This cover closes the front of a cylinder seat, 12.005 to 12.023 mm in diameter, round a 6 mm sliding rod, and it must hold air at 0.7 MPa, with a proof test at 1.05 MPa. From its outer face, where a circlip holds it, to its inner face, where a spacer bears on the rim outside 9.6 mm diameter, there are 4.8 mm. It carries a 6 x 9 x 2 mm U-cup for the rod, open toward the pressure, and a 10 x 1 mm O-ring for the seat; the spacer's 8.8 mm spigot enters 0.2 mm to keep the U-cup in. Blows estimated at 300 N pass through it to the circlip, a ball bushing guides the rod, and 20,000 are used a year.

Two seals must share a short cover without thinning its wall, so I put them one behind the other. The U-cup's pocket, 9 mm in diameter, takes the inner 2.4 mm. The O-ring groove starts 0.25 mm beyond it. Side by side, the wall between them would be 0.7 mm thin over the groove's whole width; this way they come that near at one corner only.

The groove is 10.4 mm in diameter and 1.3 mm wide, which squeezes the 1 mm cord by about a fifth. The pocket's depth leaves the 2 mm seal 0.2 mm of play once the spigot is in.

The rod's hole is 6.2 mm, because the bushing does the guiding and the cover mustn't rub. The 11.94 mm outside diameter slides into the seat by hand.

It is turned from 6061-T6 bar, which keeps pocket, hole and outside concentric, and then anodised. A chamfer at the pocket's mouth leads the U-cup in.

The part in build123d (millimetres):

```python
"""Rod cover. Its inner face, toward the pressure, is at z = 0, and its outer face is on top."""

from build123d import *

LEAD_IN = 0.3
EDGE_BREAK = 0.2
SEAT_D = 12  # nominal; the finished seat is 12.005 to 12.023
ORING_GROOVE_D = 10.4
ORING_GROOVE_W = 1.3
ROD_SEAL_OD = 9
COVER_PLAY = 0.06
COVER_LAND = 0.85
ROD_COVER_L = 4.8
ROD_COVER_BORE = 6.2
SEAL_POCKET = 2.4
UP = (Align.CENTER, Align.CENTER, Align.MIN)


def half_section(*points):
    """A sketch to revolve about z, from (diameter, z) corners."""
    with BuildSketch(Plane.XZ) as sketch:
        with BuildLine():
            Polyline([(d / 2, z) for d, z in points], close=True)
        make_face()
    return sketch.sketch


def rims(part, d):
    """The circular edges of that diameter."""
    return part.edges().filter_by(GeomType.CIRCLE).filter_by(lambda edge: abs(2 * edge.radius - d) < 1e-4)


def cover_blank(length):
    """A cover from z = 0 up, with its O-ring groove under the top land."""
    d, top = SEAT_D - COVER_PLAY, length - COVER_LAND
    with BuildPart() as cover:
        Cylinder(d / 2, length, align=UP)
        chamfer(rims(cover, d), EDGE_BREAK)
        revolve(half_section((ORING_GROOVE_D, top), (SEAT_D, top), (SEAT_D, top - ORING_GROOVE_W), (ORING_GROOVE_D, top - ORING_GROOVE_W)), Axis.Z, mode=Mode.SUBTRACT)
    return cover.part


with BuildPart() as cover:
    add(cover_blank(ROD_COVER_L))
    Cylinder(ROD_COVER_BORE / 2, ROD_COVER_L, align=UP, mode=Mode.SUBTRACT)
    Cylinder(ROD_SEAL_OD / 2, SEAL_POCKET, align=UP, mode=Mode.SUBTRACT)
    chamfer([rims(cover, d).sort_by(Axis.Z)[0] for d in (ROD_SEAL_OD, ROD_COVER_BORE)], LEAD_IN)

result = cover.part
```
